Design the piston for a gripper's 16 mm air cylinder; air on the rod side pulls it 4.54 mm back with up to 121 N, and the other side is vented. It screws onto an M4 rod stud, 8 mm long, from the rear, through the cylinder, and carries a 13 × 16 × 2 mm lip seal, a 6 × 10 × 1.5 mm rubber bumper around the rod that stands 1.5 mm ahead of the rod's shoulder, and, behind the seal, a 15 × 9 × 1.5 mm ring magnet with a plastic holder that presses on by a 6.9 mm hole, 2.3 mm long, and also guides it in the bore. At the end of the stroke it must stop on the cover, which lies 17.5 mm behind the rod shoulder's forward position; yearly need is 1,200.

A light, round part with open grooves is turned from 6061-T6. The head is 15.7 mm across, 0.15 mm clear of the bore all round, since the plastic holder does the guiding. Its seal groove is 2.4 mm wide with a 13 mm floor.

Behind the head a 7 mm hub passes through the magnet. It is knurled where the holder presses on. The hub's end lies 12.96 mm behind the rod's shoulder, which leaves exactly 4.54 mm to the cover, so the hub itself is the closing stop.

The M4 thread is blind. Air that creeps along it cannot reach the vented side. It is 9.2 mm deep, so the 8 mm stud never bottoms before the shoulder seats.

A 10 mm recess, 1 mm deep, centres the bumper; the rod's shoulder seats on its floor. The hub's last 3 mm is a 6 mm hexagon, so that a socket from the rear can turn the piston inside the cylinder.

The part in CadQuery (millimetres):

```python
"""Piston. The hub's end lies at z = 0."""

import math
import cadquery as cq

THREADS = {2.5: (0.45, 2.05, 2.8), 3: (0.5, 2.5, 3.4), 4: (0.7, 3.3, 4.6), 5: (0.8, 4.2, 5.4)}
DRILL_POINT = 140
EDGE = 0.3  # lead-in chamfers
BORE = 16
BORE_END = 22.7
CLIP_X = 1.5
CUP_SECTION = 1.5
CUP_GROOVE_W = 2.4
PIVOT_Z = 11
OUTER_ARM = 9.7  # of the lever that drives a finger, from its pivot to the finger's pin
FINGER_STROKE = 4
PISTON_STROKE = FINGER_STROKE * PIVOT_Z / OUTER_ARM
CLIP_T = 1
COVER_X = CLIP_X + CLIP_T
COVER_FLOOR = 1.2
BUMPER_D, BUMPER_T, BUMPER_RECESS = 10, 1.5, 1
PISTON_D, PISTON_HEAD, PISTON_LAND, NOSE_D, NOSE_L, PISTON_HUB = 15.7, 4.6, 0.8, 14.8, 0.7, 7
HEX_AF, HEX_L = 6, 3  # on the hub's end: a socket screws the piston onto the rod inside the bore
PISTON_X = COVER_X + COVER_FLOOR + PISTON_STROKE  # the hub's end meets the cover when the fingers are shut
ROD_X = BORE_END - BUMPER_T  # the rod's shoulder
PISTON_L = ROD_X + BUMPER_RECESS - PISTON_X
ROD_M = 4
ROD_DEPTH = 9.2


def point_length(d):
    """Length of a drill's point."""
    return d / 2 / math.tan(math.radians(DRILL_POINT / 2))


def drilled_depth(m, depth):
    """Full-diameter depth of the tap drill under a thread."""
    return round(depth + 1.5 * THREADS[m][0] + 0.2, 1)


def turned(profile):
    """A solid of revolution about Z from points (radius, z)."""
    return cq.Workplane("XZ").polyline(profile).close().revolve(360, (0, 0, 0), (0, 1, 0))


def tapped(m, depth):
    """A blind tapped hole below z = 0, with its countersink and the drill's run-on."""
    _, drill, mouth = THREADS[m]
    floor = drilled_depth(m, depth)
    return turned([(0, 0), (0, -floor - point_length(drill)), (drill / 2, -floor), (drill / 2, -depth),
                   (m / 2, -depth), (m / 2, (m - mouth) / 2), (mouth / 2, 0)])


hub, r, nose, floor = PISTON_HUB / 2, PISTON_D / 2, NOSE_D / 2, BORE / 2 - CUP_SECTION
head = PISTON_L - PISTON_HEAD
gland = head + PISTON_LAND
piston = turned([(0, 0), (hub - EDGE, 0), (hub, EDGE), (hub, head), (r, head), (r, gland), (floor, gland), (floor, gland + CUP_GROOVE_W),
                 (r, gland + CUP_GROOVE_W), (r, PISTON_L - NOSE_L), (nose, PISTON_L), (0, PISTON_L)])
hex_cutter = (
    cq.Workplane("XY")
    .circle(PISTON_HUB)
    .polygon(6, HEX_AF / math.cos(math.radians(30)))
    .extrude(HEX_L)
)
bumper_recess = cq.Workplane("XY").workplane(offset=PISTON_L).circle(BUMPER_D / 2).extrude(-BUMPER_RECESS)
piston = (
    piston.cut(hex_cutter)
    .cut(bumper_recess)
    .cut(tapped(ROD_M, ROD_DEPTH).translate((0, 0, PISTON_L - BUMPER_RECESS)))
)

result = piston
```
